This slide carries one finger of a two-finger air gripper. Datum: middle of the nose, y running back into the housing, z up; mm.

- Guide: 17.2 wide, 16 high, shared with an identical slide turned half round about the drive axis. That axis is 29 behind the nose; travel from there is 3.06 inward and 0.98 outward. Fully in, the guide ends 49.2 behind the nose.
- Drive block on that axis: 8.5 wide, coming within 16.6 of the nose. Its wing, 4.02 thick, stands out 2.2 toward −x. The wing's path crosses z = 0 at y = 31.96, 30° from z, leaning toward the nose going up.
- Finger: slot 8.55 wide and 2 deep, two M4 screws at z = ±4.
- An M3 pin enters from −x at y = 25.2, z = 1.25.
- Load: 355 N along y at z = −26.
- Greased; 2,000 a year.

The finger load makes 355 × 26 = 9.2 N·m, so the slide needs all the length it can get. A short head, 15.5 mm, carries the finger, and a thin tail runs on past the drive block to 48.5 mm. It stays inside the guide when closed. The twin's tail passes on the other side.

Height is 15.92 mm, for 0.04 mm of play at floor and ceiling. The tail is 4.27 mm thick. The slanted groove takes 2.7 mm of that and leaves a 1.57 mm web, the thinnest place. Case-hardening 16MnCr5 to only 0.3 mm keeps about 1 mm of tough core there.

The part is milled from square bar and ground on its sliding faces. The nose is a tongue 8.5 mm wide that keys the finger against turning, with two M4 threads 9 mm deep. Inside corners have 0.5 mm radii against hardening cracks.

The part in CadQuery (millimetres):

```python
"""Jaw. Origin in the middle of the nose; the tail runs toward +y on the -x side."""

import math
import cadquery as cq

M3 = (3, 0.5, 2.5)
M4 = (4, 0.7, 3.3)
DRILL_POINT = 140
EDGE = 0.3  # broken edges and lead-ins
MOUTH = 0.2  # chamfer of tapped and reamed holes
PLAY = 0.04  # at each sliding face
BODY_Z = 26.5  # its underside above the finger soles
SLOT_W, SLOT_H = 17.2, 13.5
STROKE = 7
CHANNEL_H = 2.5
TONGUE_W, TONGUE_L = 8.5, 2.5
JAW_NOSE = 29  # from the bore axis
JAW_L, JAW_HEAD_L = 48.5, 15.5
JAW_H = SLOT_H + CHANNEL_H - 2 * PLAY
JAW_BACK, JAW_INNER = SLOT_W / 2 - PLAY, TONGUE_W / 2 + PLAY
JAW_Z = BODY_Z + (SLOT_H - CHANNEL_H) / 2
FINGER_SCREW_PITCH, NOSE_THREAD, NOSE_DRILL = 8, 9, 11  # depths
CAM_ANGLE, CAM_GROOVE_W, CAM_GROOVE_DEEP = 30, 4.1, 2.7  # from the piston axis
WING_Y = 4
ROOT_R = 0.5  # inside corners of hardened pieces
LIFT = 1.7  # the piston above its open stop
CAM_SLOPE = math.tan(math.radians(CAM_ANGLE))
DRIVER_Z = JAW_Z - STROKE / 2 + LIFT
CAM_GROOVE_Y = JAW_NOSE + WING_Y - (JAW_Z - DRIVER_Z) * CAM_SLOPE  # from the nose, at half height
PIN_OFF = 2.75
TARGET_Y = (STROKE / 2 - LIFT) * CAM_SLOPE
TARGET_Z = SLOT_H / 2  # above the body's underside
PIN_Y = TARGET_Y + PIN_OFF
JAW_PIN_AT = (JAW_NOSE - PIN_Y, BODY_Z + TARGET_Z - JAW_Z)


def point_height(d):
    return d / 2 / math.tan(math.radians(DRILL_POINT / 2))


def turned(outline):
    """The solid of an outline of (radius, z) about the z axis."""
    return cq.Workplane("XZ").polyline(outline).close().revolve(360, (0, 0, 0), (0, 1, 0))


def tapped(thread, length, drilled):
    """The room of a blind tapped hole under z = 0."""
    r, core = thread[0] / 2, thread[2] / 2
    return turned([(0, 0), (r + MOUTH, 0), (r, -MOUTH), (r, -length), (core, -length), (core, -drilled), (0, -drilled - point_height(2 * core))])


def cam_outline(y, width, height, lean):
    """Corners (y, z) of a wing or groove about (y, 0); with lean 1 its top lies toward +y."""
    half, run = width / 2 / math.cos(math.radians(CAM_ANGLE)), lean * height / 2 * CAM_SLOPE
    return [(y - run - half, -height / 2), (y - run + half, -height / 2), (y + run + half, height / 2), (y + run - half, height / 2)]


def slanted(body, x):
    """The edges in the plane x that run at the cam's angle."""
    return body.edges("%LINE").filter(
        lambda e: abs(e.Center().x - x) < 0.01
        and abs(abs(e.tangentAt().z) - math.cos(math.radians(CAM_ANGLE))) < 0.01
    )


half = TONGUE_W / 2
jaw = (
    cq.Workplane("XY")
    .polyline([(-half, 0), (half, 0), (half, JAW_HEAD_L), (-JAW_INNER, JAW_HEAD_L), (-JAW_INNER, JAW_L),
               (-JAW_BACK, JAW_L), (-JAW_BACK, TONGUE_L), (-half, TONGUE_L)])
    .close()
    .extrude(JAW_H / 2, both=True)
    .edges(
        cq.selectors.NearestToPointSelector((-JAW_INNER, JAW_HEAD_L, 0))
        + cq.selectors.NearestToPointSelector((-half, TONGUE_L, 0))
    )
    .fillet(ROOT_R)
    .edges("(<X and |Y) or <Y or >Y")
    .chamfer(EDGE)
)

# Cam groove
jaw = jaw.cut(
    cq.Workplane("YZ", origin=(-JAW_INNER, 0, 0))
    .polyline(cam_outline(CAM_GROOVE_Y, CAM_GROOVE_W, JAW_H, -1))
    .close()
    .extrude(-CAM_GROOVE_DEEP)
)
jaw = slanted(jaw, -JAW_INNER - CAM_GROOVE_DEEP).fillet(ROOT_R)
jaw = slanted(jaw, -JAW_INNER).chamfer(ROOT_R)

# Threads for the finger screws and the target pin
finger_thread = tapped(M4, NOSE_THREAD, NOSE_DRILL).rotate((0, 0, 0), (1, 0, 0), 90)
for z in (-FINGER_SCREW_PITCH / 2, FINGER_SCREW_PITCH / 2):
    jaw = jaw.cut(finger_thread.translate((0, 0, z)))
jaw = jaw.cut(cq.Workplane("YZ").center(*JAW_PIN_AT).circle(M3[0] / 2).extrude(-JAW_BACK))

result = jaw
```
